Two of these tie a standing wheelchair's seat frame together from side to side. Both are alike. Positions are from the chair's middle.

- Two upright frame plates, 8 mm thick, inner faces at ±102 mm. They can be notched to suit.
- Side rails bolt to the ends, 458 mm apart, with two M6 screws each, 20 mm apart fore and aft.
- The seat plate lies on top, with M6 screws at ±175 mm.
- A sliding drive passes 18.5 mm below the seat plate.
- An actuator's bracket hangs under each, at 211 mm on one and at 138 mm on the other. Its pin is 38 mm below the part's underside, and the actuator holds up to 6 kN fore and aft.
- A 136 kg user may sit on one side rail during a transfer.

Needed: 2,000 a year, for indoor and outdoor use.

The actuator decides the section, not the seated user. Its 6 kN acts 101 mm outside the frame plate and bends the bar fore and aft with 606 N m. It also hangs 45.5 mm below the bar's middle and twists it with 273 N m.

Height is short, so I use flat bar 40 × 15 mm, which leaves 3.5 mm over the sliding drive. Bending is 606,000 / 4,000 = 152 MPa and twist about 118 MPa. Together they make at most 255 MPa, ignoring any help from the rails. That leaves S235 no reserve, so the bar is S355.

A user on one rail adds little by comparison: 667 N × 130 mm over 1,500 mm³ is 58 MPa.

Standard flat bar needs only sawing to 458 mm and tapping. Each end has two M6 threads, 15 mm deep, and the top has one at each side for the seat plate. The plain rectangle drops into notches in the frame plates, which hold it square for welding.

The part in build123d (millimetres):

```python
"""Cross bar."""

from functools import cache
from build123d import *

PITCH = {3: 0.5, 4: 0.7, 5: 0.8, 6: 1, 8: 1.25, 10: 1.5}
CROSS_BAR = (40, 15)
RAIL_X = 229
SEAT_SCREW_X = 175
THROUGH = 1000


def holes(d, spots, plane=Plane.XY, depth=THROUGH):
    with Locations([plane.location * Pos(*spot) for spot in spots]):
        Hole(d / 2, depth)


def tapped(m, depth, spots, plane):
    """Blind threads, drilled three pitches deeper."""
    holes(m, spots, plane, depth)
    holes(round(m - PITCH[m], 1), spots, plane, depth + 3 * PITCH[m])


BAR_END_SCREWS = (-10, 10)


@cache
def make_cross_bar():
    with BuildPart() as bar:
        Box(2 * RAIL_X, *CROSS_BAR)
        holes(6, [(-SEAT_SCREW_X, 0), (SEAT_SCREW_X, 0)])
        for s in (-1, 1):
            tapped(6, 15, [(y, 0) for y in BAR_END_SCREWS], Plane.YZ.offset(s * RAIL_X))
    return bar.part


result = make_cross_bar()
```
